Two lever arms work a pipettor's head. This cross bar joins their rear ends, carries two swinging links and keeps the friction washers pressed.

Datum: middle of the bar; both sides alike.

- Arms: inner faces at x = ±71 mm, 6 mm thick, with a 5.5 mm hole on the bar's axis. They must seat firmly on its ends.
- Going inward from each arm: spacer 15.4 mm, nylon washer 1.6, link 6, bush flange 1, steel shim 1, then four disc springs in series.
- Disc springs: 16 x 8.2 x 0.6 mm, 1.05 mm high when free. Each must be squeezed 0.27 mm, which gives 350 N whatever the screw's torque.
- The links turn on bushes of 8 mm bore, centred at x = ±49.75.
- Load: up to 360 N across the bar at one link.
- Wiped with 70% ethanol.
- Build rate: 200 instruments a year.

The bar's main task is to fix a distance. Squeezed discs are 4 x 0.78 = 3.12 mm high. With shim, flange, link, washer and spacer the stack is 28.12 mm, so each shoulder lies 42.88 mm from the middle and each end at 71. The arm stops on the end, and tightening its screw harder changes nothing.

I turn it from 16 mm bright bar in stainless 303, which cuts freely and needs no coating that would alter the fits. The middle keeps the bar's full 16 mm and backs the discs. The journals are 7.96 mm, 0.04 under the bush bore.

The weak place is the journal at the link. At most 360 N x 21.25 mm = 7,650 N mm acts on a section modulus of 49.5 mm³, which is about 155 MPa. The steel yields at about 240.

Each end is tapped M5, 14 mm deep. About 1.5 mm of wall remains round the thread.

The model, in OpenSCAD:

```openscad
// Tie bar. Its origin is the middle of the bar; its length runs along z, which is the brief's x.

$fn = 96;

PITCH = [[2, 0.4], [2.5, 0.45], [3, 0.5], [4, 0.7], [5, 0.8], [6, 1], [8, 1.25]];
SIDES = [-1, 1];
FOOT_TAIL = 86;
HEAD_W = 132;
PIN_D = 8;
BUSH_LIP = 1;
ARM_X = 71;
GRIP_D = 16;
BAR_TAP = 14;
PIN_FIT = 0.04;
SHIM_T = 1;
DISCS = 4;
DISC_FREE = 1.05;
DISC_SQUEEZE = 0.27;
DISC_H = DISC_FREE - DISC_SQUEEZE;
LINK_X = FOOT_TAIL / 2 + ARM_X - HEAD_W / 2;
SHIM_X = LINK_X - BUSH_LIP - SHIM_T;
SHOULDER_X = SHIM_X - DISCS * DISC_H;
eps = 0.01;

function core_deep(m, deep) = deep + 2 * lookup(m, PITCH);

module drill(d, deep) {
    translate([0, 0, -deep])
        cylinder(d = d, h = deep + eps);
}

module tap(m, deep) {
    drill(m - lookup(m, PITCH), core_deep(m, deep));
    drill(m, deep);
}

difference() {
    union() {
        cylinder(d = GRIP_D, h = 2 * SHOULDER_X, center = true);
        cylinder(d = PIN_D - PIN_FIT, h = 2 * ARM_X, center = true);
    }
    for (s = SIDES)
        translate([0, 0, s * ARM_X])
            rotate([s < 0 ? 180 : 0, 0, 0])
                tap(5, BAR_TAP);
}
```
